Six copper arms on the breaker truck carry 12 kV past the edges of earthed metal shutters. Each arm needs an insulating cover, 3000 a year.

Measure along the arm from its seat on the pole. The arm is 110 long, and 40 in diameter as far as 90. Spring-loaded contact fingers sit round its end from 95 to 155; with their ring springs they are 68 across when open on the fixed pin. The mouth must stay open at 155 for the fixed pin.

The pole has a conical socket round the arm, 54.4 in diameter at 0 and 56.4 at 30. A silicone seal, to be 3.2 thick when squeezed, fills the space between socket and cover.

In service the nearest shutter edge is 58 from the arm's axis, between 8 and 21 along it. Bare live metal needs 125 of air, for a 75 kV impulse. The fixed contact's housing leaves a bore of 100.

Uncovered, the arm would pass 38 from the shutter, far short of 125. The cover therefore has to shut every direct path and leave only the one round its open mouth.

It is cast epoxy, made by pressure gelation over two cores, one for the arm and one for the fingers.

- **Foot:** a cone from 48 to 50 in diameter over 30, parallel to the socket, so the seal is 3.2 thick all along and no air path leads out at the pole.
- **Middle:** the bore fits the arm with 40.2 at 89, and widens evenly to 41.2 at 0. The epoxy shrinks onto the arm's core, and a straight bore would give that no draft to free it. The taper leaves a wall of 3.4 at the foot. The glue that holds the cover on the arm fills the gap between them, which grows from 0.1 at 89 to 0.6 at 0. Three sheds, 6 high, add about 24 to the surface path.
- **Bell:** 72 inside, widening to 73, which leaves 2 round the ring springs with the pin in. It ends level with the fingers at 155. From their tips round the lip and back to the shutter is over 140.

The bell's wall is 4 thick. Its outside, 81 at the lip, leaves more than 9 in the housing's bore.

The part in OpenSCAD (millimetres):

```openscad
// Arm sleeve. Its foot is a cone that plugs into the pole's socket, and its bell screens the tulip from the open shutter.

$fn = 180;

ARM_SOCKET = [27.2, 28.2, 30];
SEAL_WALL = 3.2;
ARM_D = 40;
ARM_LENGTH = 110;
BORE_DRAFT = 0.5;  // by which the bore's radius grows toward the foot, to free the arm's core
FINGER_Y = [-15, 45];
GARTER_R = 31;
GARTER_D = 6;
ARC_STEPS = 20;

r = ARM_D / 2 + 0.1;
bell = GARTER_R + GARTER_D / 2 + 2;
neck = ARM_LENGTH - 21;
lip = ARM_LENGTH + FINGER_Y[1];
foot = ARM_SOCKET[0] - SEAL_WALL;
stem = ARM_SOCKET[1] - SEAL_WALL;
depth = ARM_SOCKET[2];

function xy(corner) = [corner[0], corner[1]];
function unit(v) = v / norm(v);

// The points of an arc that rounds the corner at here.
function rounded(before, here, after, radius) =
    let (
        back = unit(before - here),
        ahead = unit(after - here),
        half = acos(back * ahead) / 2,
        centre = here + unit(back + ahead) * radius / sin(half),
        start = here + back * radius / tan(half) - centre,
        way = sign(back[1] * ahead[0] - back[0] * ahead[1]),
        from = atan2(start[1], start[0]),
        sweep = way * (180 - 2 * half)
    )
    [for (i = [0 : ARC_STEPS])
        let (a = from + sweep * i / ARC_STEPS)
        centre + radius * [cos(a), sin(a)]];

// A polygon of corners [u, v] or [u, v, radius].
module outline(corners) {
    n = len(corners);
    polygon([for (k = [0 : n - 1])
        each len(corners[k]) == 2
            ? [corners[k]]
            : rounded(xy(corners[(k + n - 1) % n]), xy(corners[k]),
                      xy(corners[(k + 1) % n]), corners[k][2])]);
}

function sheds(core, rim, levels) =
    [for (z = levels)
        each [[core, z - 4], [rim, z - 1.5], [rim, z + 1.5], [core, z + 4]]];

rotate_extrude()
    outline([
        [r + BORE_DRAFT, 0],
        [foot, 0],
        [stem, depth],
        each sheds(stem, stem + 6, [42, 56, 70]),
        [stem, neck - 5, 3],
        [bell + 4, neck - 5, 9],
        [bell + 4.5, lip, 1.5],
        [bell + 0.5, lip, 1.5],
        [bell, neck, 4],
        [r, neck]
    ]);
```
